Rain and wash water must stay out between the front hull of an outdoor vehicle and its lift-off lid. You have the joint between two flat painted steel rims.

The wall line is an octagon, in mm from the axle's middle: (-593, ±295), (-290, ±508), (300, ±508), (640, ±264). The lower rim reaches from 8 mm outside this line to 14 mm inside, the upper one from 8 mm outside to 11 mm inside. Steel seats on the outer 8 mm carry the lid and fix the gap at 4 mm. Four screws and the lid's weight close it.

The lid comes off for service and goes back on the same seal, which stays on the hull. Air is -20 to 45 °C; allow 150 °C beside the exhaust on the left. 30 a year.

The steel seats take the lid's load, so the seal only has to fill a fixed 4 mm gap. I choose 6 mm closed-cell silicone sponge: it is squeezed by a third, soaks up no water, and stands the heat beside the exhaust.

The ring runs from 0.5 to 11 mm inside the wall line. That makes it 10.5 mm wide, just clear of the seats and level with the upper rim's inner edge, so all of it is pressed. Its corners are rounded to 8 mm.

It is cut as one closed ring from sheet. That wastes the middle, but leaves no butt joints to leak. A moulded profile would need a tool, which 30 rings a year don't repay. Glue on the lower rim keeps it in place when the lid is lifted.

The model, in CadQuery:

```python
"""Front gasket."""

import cadquery as cq

HALF_WIDTH = 508
FRONT_BELT = [(-593, 295), (-290, HALF_WIDTH), (300, HALF_WIDTH), (640, 264)]
RIM_OUT, RIM_IN, LID_PLAY = 8, 14, 3  # the lower rim's reach outside and inside the wall line; the upper rim ends 3 short of it inside
GASKET_T = 6


def across(p):
    """The same point on the other side of the middle plane."""
    return (p[0], -p[1])


def both_sides(half):
    return [*half, *(across(p) for p in reversed(half))]


def plate(outline, offset, thickness, rounded):
    return (
        cq.Workplane("XY")
        .polyline(outline)
        .close()
        .offset2D(offset)
        .extrude(thickness)
        .edges("|Z")
        .fillet(rounded)
    )


thickness = GASKET_T
outer = -0.5
inner = RIM_IN - LID_PLAY

outline = both_sides(FRONT_BELT)
rim = plate(outline, outer, thickness, RIM_OUT).cut(plate(outline, -inner, thickness, RIM_OUT))

result = rim
```
